Players hold this cabasa for whole songs, so its wooden handle needs a soft cover where the fingers close.

The handle's core is 26 mm across. Measure from the step where it meets a 32 mm collar: the core runs straight for 114 mm, then rounds off to its end. The cover starts at the step and should feel level with the collar. It must stay on the straight part.

For teenage and adult hands we want at least 100 mm of padding, 28 to 35 mm across when fitted. The hand twists to and fro with 2 N·m, and the cover mustn't creep round. Palms sweat. Make 10,000 a year, at little cost.

Closed-cell nitrile foam is soft and doesn't soak up sweat. An even tube can be extruded and simply cut to length, which keeps it cheap.

The bore is 25 mm, so the foam stretches by 1 mm over the core and grips it while the glue sets. The outside is 31 mm as cut. If the foam keeps its volume, it measures √(26² + 31² − 25²) = 31.8 mm when fitted, almost level with the 32 mm collar and within the range for hands.

A length of 112 mm exceeds the 100 mm asked for and stops 2 mm short of the rounded end. Spread over that length, the twist puts about 0.02 MPa in the glue.

The model, in OpenSCAD:

```openscad
// Grip.

$fn = 96;

GRIP_D = 31;  // as cut
GRIP_BORE = 25;  // it is stretched over the handle's core
GRIP_L = 112;

eps = 0.01;

translate([0, 0, -GRIP_L])
    difference() {
        cylinder(d = GRIP_D, h = GRIP_L);
        translate([0, 0, -eps])
            cylinder(d = GRIP_BORE, h = GRIP_L + 2 * eps);
    }
```
